- Job: the front leg of a home gym. It carries the seat's front end, a cable pulley, a leg lever and a curl-pad post.
- Stance: leans 7° forward on a level foot plate. Heights below run along the leg from that plate.
- 213 mm: cross axle, M10 inside 14 mm spacers, for a pulley 90 mm across and 22 mm wide. The cable runs front to back. A 6 mm cross pin sits at 161 mm.
- 283 and 369 mm: M8 bolts from the seat tube behind, with 14 mm sleeves entered from the front.
- 479 mm: 20 mm cross tube for foot rollers.
- 554 mm: M8 locking knob from behind, with a 15 mm stem. It locks a 45 mm round post that slides in from above.
- Loads: the resting leg lever pushes back with 3,100 N at 406 mm and pulls forward with 1,850 N at 546 mm.
- Indoors, sometimes damp. 20,000 a year.

A post has to slide inside this leg, so I make it from round tube. 50 × 2 mm S235 has a 46 mm bore, which leaves the 45 mm post 1 mm of play.

The section to check is the upper seat bolt, where holes cut the front and rear walls. The moment there is 1,850 × 177 − 3,100 × 37 = 213 N m. With about 2.4 cm³ left, that is roughly 90 MPa.

The pulley runs in a slot 24 mm wide and 96 mm long through both walls, so it goes in with 1 mm to spare at each side and 3 mm at each end. The slot's corners have a 5 mm radius.

Cross holes are 0.2 to 0.5 mm over the spacers, pin and roller tube. The sleeve holes open only the front wall, so each sleeve bears on the rear wall from inside. The knob hole is 16 mm behind for the stem and 10.5 mm in front to centre a weld nut.

The tube is sawn to 588 mm with a 7° mitre at the foot, drilled and slotted in jigs, then welded and powder-coated.

CAD program (CadQuery, mm):

```python
"""Front leg."""

import math

import cadquery as cq

ROUND = (50, 2)
ROLLER_TUBE = (20, 2)
SLEEVE = (14, 1.8)
HALF = ROUND[0] / 2
M8 = 9
PLAY, SNUG = 0.5, 0.2  # across a slip fit and a welded seat
LEAN = 7  # the leg leans forward by this angle
SIDES = (-1, 1)  # the lower and the upper seat bolt
KEEPER_D = 6
LEG_SLOT = (96, 24, 5)
LEG_LENGTH = 588
LEG_AXLE = 213
LEG_ROLLER = 479
LEG_KNOB = 554
LEG_KEEPER = 52
SEAT_JOINT = 326
LEG_BOLT = 43
KNOB_STEM, NUT_COLLAR = 15, 10.5  # the stem passes the near wall; the far wall centres a DIN 929 nut
SLEEVE_HOLE = SLEEVE[0] + 0.25
REACH = HALF + 1  # from the tube's axis to just outside its wall


def cross(plane, z, d):
    """A hole across a tube, through both walls."""
    return cq.Workplane(plane, origin=(0, 0, z)).circle(d / 2).extrude(REACH, both=True)


def wall_hole(z, d, side):
    """A hole through one wall, on the +X or -X side."""
    return cq.Workplane("YZ", origin=(0, 0, z)).circle(d / 2).extrude(side * REACH)


tube = (
    cq.Workplane("XY", origin=(0, 0, -HALF))
    .circle(HALF)
    .circle(HALF - ROUND[1])
    .extrude(LEG_LENGTH + HALF)
)

# The mitred foot
rise = 2 * HALF * math.tan(math.radians(LEAN))
foot = (
    cq.Workplane("XZ")
    .polyline([(-2 * HALF, -rise), (2 * HALF, rise), (2 * HALF, -2 * HALF), (-2 * HALF, -2 * HALF)])
    .close()
    .extrude(2 * HALF, both=True)
)
tube = tube.cut(foot)

# The window through the front and back walls
window = (
    cq.Workplane("XY", origin=(0, 0, LEG_AXLE))
    .box(4 * HALF, LEG_SLOT[1], LEG_SLOT[0])
    .edges("|X")
    .fillet(LEG_SLOT[2])
)
tube = tube.cut(window)

# Axle, roller and keeper
tube = (
    tube.cut(cross("XZ", LEG_AXLE, SLEEVE_HOLE))
    .cut(cross("XZ", LEG_ROLLER, ROLLER_TUBE[0] + PLAY))
    .cut(cross("XZ", LEG_AXLE - LEG_KEEPER, KEEPER_D + SNUG))
)

# For a knob that goes in along X
tube = tube.cut(wall_hole(LEG_KNOB, KNOB_STEM + 1, -1)).cut(cross("YZ", LEG_KNOB, NUT_COLLAR))

# Seat bolts, each with a crush sleeve let in through one wall
for end in SIDES:
    z = SEAT_JOINT + end * LEG_BOLT
    tube = tube.cut(cross("YZ", z, M8)).cut(wall_hole(z, SLEEVE_HOLE, 1))

result = tube
```
